In a folding toy, this link joins a door to the body, so that the door can swing nearly half a turn and click at both ends. Datum: the body's pin axis, with X toward the door's axis, Y up from the closed toy's foot, Z out of the face.

- Body pins: 2.7 mm, at X 0, facing each other from Y 34.75 and Y 50.2.
- Door pins: 2.55 mm, at X 7.3, from Y 40 and Y 56.7.
- All pins are 1.8 mm long, with flats 2.3 mm apart that lie along X when closed.
- Turns: 115 degrees on the body with a click halfway, 61 on the door.
- Room when closed: X -3.4 to 10.4, visible face at Z 2, ledges behind at Z -2.25.
- It goes on by hand at no more than 55 N a pin, comes off unbroken when forced, and lasts 1,000 foldings.
- 100,000 a year.

A separate spring for each axis would add small parts, so the link is its own spring. Behind a 1.5 mm face plate lie two 1.7 mm leaves, one for each axis. Gaps 6.85 mm deep from both ends leave every leaf joined to the plate only in its middle, and each end becomes a fork.

The jaws are 2.15 mm apart, 0.15 mm less than the flats, so the fork is almost relaxed in a click. Barbs narrow the mouth to 1.5 mm. A pin going in opens it by 0.8 mm, which strains the plate by about 3 %. ABS would yield at that, so I mould the link in acetal, with two slides for the forks. The barbs' backs slope, so a forced pin slides out.

The plate is stepped because the two pairs of pins sit at different heights. Its ends are round about the pins, 3.2 and 2.9 mm, and keep 0.2 mm from the neighbours as they turn.

The model, in OpenSCAD:

```openscad
// Door link left.

$fn = 96;

eps = 0.01;

DRAFT = 0.6;
PLAY = 0.2;  // end play of a pivot
CLOSE_GAP = 0.05;  // between faces that all but touch
SEAM = 0.5;
BEYOND = 90;  // outside every piece
HALF = 13.75;
BAND_RISE = 0.5;
FIELD = HALF - BAND_RISE;
DECK_SEAM = 35;
DOOR_SEAM = 23.5;
DECK = DECK_SEAM - SEAM / 2;
BACK = DOOR_SEAM + SEAM / 2;
UPPER_COUNTER = [BACK, 39.5, 50.2, 64.2, 4.2];  // rear, front, bottom, top, corner
HINGE_DEPTH = 2.5;
HINGE_Z = HALF - HINGE_DEPTH;
DOOR_PITCH = 7.3;
LINK_FACE = FIELD - HINGE_Z;
TORSO_PIN_D = 2.7;
OUTER_PIN_D = 2.55;
PIN_FLATS = 2.3;
PIN_LENGTH = 1.8;
// each end of a link is a fork that is drawn into the flats
FORK_LENGTH = 6.85;
FORK_GAP = 1;
FORK_GRIP = 0.15;
// between the fork's two barbs; their tips; their lead-in
FORK_MOUTH = 1.5;
FORK_BARB_LAND = 0.1;
MOUTH_RAMP = 0.9;
FORK_BARB_BACK = 50;  // so steep that play doesn't pull a pin out, and so flat that force does before it breaks
// the fork's hidden prong
LEAF = 1.7;
LEAF_TIP = 1.8;
LEAF_SWEEP = 2.35;
LINK_PARTING = FORK_GAP / 2;
LIP_LAND = 0.6;
DOOR_LIPS = [3.2, 2.9];  // how far the link reaches past its pins: in the torso, in the door
NICHE_Y = [DECK, UPPER_COUNTER[2]];
DOOR_NOTCH_Y = [40, 56.7];

// x, way, y0, y1, pin diameter
DOOR_LINK_FORKS = [
    [0, 1, NICHE_Y[0] + PLAY, NICHE_Y[1] - PLAY, TORSO_PIN_D],
    [DOOR_PITCH, -1, DOOR_NOTCH_Y[0] + PLAY, DOOR_NOTCH_Y[1] - PLAY, OUTER_PIN_D]
];


module rect(x0, x1, y0, y1) {
    polygon([[x0, y0], [x1, y0], [x1, y1], [x0, y1]]);
}

module disc(at, d) {
    translate(at) circle(d = d);
}

// Extrudes a profile drawn in X and Z.
module along_y(y0, y1) {
    translate([0, y1, 0]) rotate([90, 0, 0]) linear_extrude(y1 - y0) children();
}

// Extrudes a profile drawn in Y and Z.
module along_x(x0, x1) {
    translate([x0, 0, 0]) rotate([90, 0, 90]) linear_extrude(x1 - x0) children();
}

// Diameter of a post so far from its root.
function drafted(d, length) = d - 2 * length * tan(DRAFT);

// How far a lip reaches at the height of its land.
function lip_reach(lip) = sqrt(pow(lip, 2) - pow(LINK_PARTING + LIP_LAND, 2));

// Profile of the plate that lies flush in the closed toy; its ends are round about the pins.
module link_plate(pitch, lips) {
    intersection() {
        rect(-lip_reach(lips[0]), pitch + lip_reach(lips[1]), LINK_PARTING, LINK_FACE);
        union() {
            disc([0, 0], 2 * lips[0]);
            disc([pitch, 0], 2 * lips[1]);
            rect(0, pitch, 0, LINK_FACE);
        }
    }
}

// Profile of the leaf behind the pin at x, round toward its tip; the link's middle lies toward way.
// It runs a little into the plate.
module link_leaf(x, way, reach) {
    back = -LINK_PARTING - LEAF;
    intersection() {
        rect(x - way * LEAF_TIP, x + way * reach, back, LINK_PARTING + eps);
        union() {
            disc([x, 0], 2 * LEAF_SWEEP);
            rect(x, x + way * reach, back, LINK_PARTING + eps);
        }
    }
}

// Profile of the pin's seat: two flat jaws, each with a barb, and the mouth through which the pin snaps in.
module link_seat(x, way, d) {
    jaw = (PIN_FLATS - FORK_GRIP) / 2;
    tip = FORK_MOUTH / 2;
    entry = PIN_FLATS / 2 + CLOSE_GAP;
    foot = (d / 2 - jaw * cos(FORK_BARB_BACK)) / sin(FORK_BARB_BACK);
    barb = (d / 2 - tip * cos(FORK_BARB_BACK)) / sin(FORK_BARB_BACK);
    land = barb + FORK_BARB_LAND;
    half = [[0, jaw], [foot, jaw], [barb, tip], [land, tip], [land + MOUTH_RAMP, entry], [BEYOND, entry]];
    intersection() {
        disc([x, 0], d);
        rect(x - way * eps, x + way * d, -jaw, jaw);
    }
    polygon(concat(
        [for (p = half) [x - way * p[0], p[1]]],
        [for (i = [len(half) - 1 : -1 : 0]) [x - way * half[i][0], -half[i][1]]]
    ));
}

// Profile of the gap between plate and leaf, round at its root.
module fork_gap(end, inward) {
    root = drafted(FORK_GAP, FORK_LENGTH);
    y = end + inward * (FORK_LENGTH - root / 2);
    mouth = end - inward * eps;
    polygon([
        [mouth, -LINK_PARTING], [end, -LINK_PARTING], [y, -root / 2],
        [y, root / 2], [end, LINK_PARTING], [mouth, LINK_PARTING]
    ]);
    disc([y, 0], root);
}

// Leaf and plate join in the middle and grip a pin at each end. Forced, they let go before the pin breaks.
module fork_leaf(x, way, y0, y1, reach) {
    difference() {
        along_y(y0, y1) link_leaf(x, way, reach);
        along_x(-BEYOND, BEYOND) fork_gap(y0, 1);
        along_x(-BEYOND, BEYOND) fork_gap(y1, -1);
    }
}

module fork_seats(x, way, y0, y1, d) {
    along_y(y0 - eps, y0 + PIN_LENGTH) link_seat(x, way, d);
    along_y(y1 - PIN_LENGTH, y1 + eps) link_seat(x, way, d);
}

// Stepped: the torso holds its lower knuckle, the door its upper one.
module door_link_left() {
    low = DOOR_LINK_FORKS[0][2];
    torso_top = DOOR_LINK_FORKS[0][3];
    door_foot = DOOR_LINK_FORKS[1][2];
    top = DOOR_LINK_FORKS[1][3];
    near = (DOOR_PITCH - SEAM) / 2;
    far = (DOOR_PITCH + SEAM) / 2;
    difference() {
        union() {
            difference() {
                along_y(low, top) link_plate(DOOR_PITCH, DOOR_LIPS);
                along_y(low - eps, door_foot) rect(near, BEYOND, -BEYOND, BEYOND);
                along_y(torso_top, top + eps) rect(-BEYOND, far, -BEYOND, BEYOND);
            }
            for (f = DOOR_LINK_FORKS)
                fork_leaf(f[0], f[1], f[2], f[3], (DOOR_PITCH - FORK_GAP) / 2);
        }
        for (f = DOOR_LINK_FORKS)
            fork_seats(f[0], f[1], f[2], f[3], f[4]);
    }
}

door_link_left();
```
